- Removable cover over the service opening in each flat side of a sweeper's body; one shape for both sides.
- Datum: on the side's surface, over the rear axle at floor level; (mm forward, mm up).
- The opening runs from 20 to 641 forward, up to 518, and is open below.
- It also hides body screws at (665, 470), (690, 310), (612, 531), (120, 612), (36, 545), (-10, 310) and (4, 560).
- M5 screws at (704, 510), (788, 311) and (228, 628), into nuts that float 2.25 mm each way.
- A 20 mm magnet is glued behind it at (48, 318), and a thin trim pane in front.
- Below, a door rises into its area, its top an arc through (232, 232), (312, 272) and (402, 232).
- Lower edge no lower than 220.
- Sun and rain; warms by 40 degrees.
- 400 a year.

Since the body's side is flat here, the cover can be a flat sheet. I rout it from 4 mm ASA, which stands up to sunlight; a laser would melt its edges and give off hydrogen cyanide. It needs no forming tool, and turned over it fits the other side.

The outline reaches 815 mm forward, 44 mm behind the axle and 648 mm up. It overlaps the opening on three sides and covers all seven body screws. The lower edge climbs from 226 mm at the front to 246 mm at the rear. A notch follows the door's outline with a 4 mm gap, so the door comes off first or last.

Three 5.5 mm holes take the screws; the magnet holds the lower rear corner without a fourth. Between the outermost screws, 640 mm apart, ASA grows about 2.5 mm over 40 degrees. The floating nuts take that up, so the sheet doesn't buckle.

The part in FreeCAD (millimetres):

```python
"""Side panel. x points backward from the rear axle, so places forward of it are negative; y points up from the floor."""

import math

import FreeCAD as App
import Part
from FreeCAD import Vector

CLEAR = {3: 3.4, 4: 4.5, 5: 5.5, 6: 6.6, 8: 9, 10: 11}  # clearance holes, ISO 273
NOSE_Z = 226
TAIL_Z = 246
PANEL_T = 4
SIDE_PANEL = [(-815, NOSE_Z, 6), (-640, NOSE_Z, 0), (44, TAIL_Z, 6), (16, 606, 70), (-95, 648, 200), (-255, 648, 200), (-770, 518, 40)]
FRONT_PANEL_SCREWS = [(-704, 510), (-788, 311)]
REAR_PANEL_SCREW = (-228, 628)
DOOR = [(-227, 62), (-213, 165), (-232, 232), (-312, 272), (-402, 232), (-471, 62)]  # two arcs and two lines
DOOR_GAP = 4
DOOR_R = 14


def rounded(corners, thickness):
    """A plate with an outline through corners (u, v, radius)."""
    points = [Vector(u, v, 0) for u, v, radius in corners]
    plate = Part.Face(Part.makePolygon(points + points[:1])).extrude(Vector(0, 0, thickness))
    for u, v, radius in corners:
        if radius:
            middle = Vector(u, v, thickness / 2)
            edges = [e for e in plate.Edges if e.CenterOfMass.distanceToPoint(middle) < 0.01]
            plate = plate.makeFillet(radius, edges)
    return plate


def door_opening():
    """The door with its gap. Only its top and front upper corner reach the panel; the rest is left plain."""
    rear_foot, _, rear_top, top, front_top, front_foot = [Vector(x, y, 0) for x, y in DOOR]
    circle = Part.Circle(rear_top, top, front_top)
    centre = circle.Center
    radius = circle.Radius + DOOR_GAP

    # the front upper corner is rounded between the top arc and the front line
    along = (front_foot - front_top).normalize()
    out = Vector(along.y, -along.x, 0)
    across = (front_top - centre).dot(out) - DOOR_R
    up = math.sqrt((circle.Radius - DOOR_R) ** 2 - across ** 2)
    corner = centre + out * across - along * up
    corner_r = DOOR_R + DOOR_GAP
    radial = (corner - centre).normalize()
    halfway = (radial + out).normalize()

    start = centre + (rear_top - centre).normalize() * radius
    arc_end = corner + radial * corner_r
    line_start = corner + out * corner_r
    edges = [
        Part.Arc(start, centre + Vector(0, radius, 0), arc_end).toShape(),
        Part.Arc(arc_end, corner + halfway * corner_r, line_start).toShape(),
    ]
    edges += Part.makePolygon([line_start, front_foot + out * DOOR_GAP, rear_foot, start]).Edges
    return Part.Face(Part.Wire(edges)).extrude(Vector(0, 0, PANEL_T))


panel = rounded(SIDE_PANEL, PANEL_T).cut(door_opening())
for x, y in [*FRONT_PANEL_SCREWS, REAR_PANEL_SCREW]:
    panel = panel.cut(Part.makeCylinder(CLEAR[5] / 2, PANEL_T, Vector(x, y, 0)))

result = panel
Part.show(result)
```
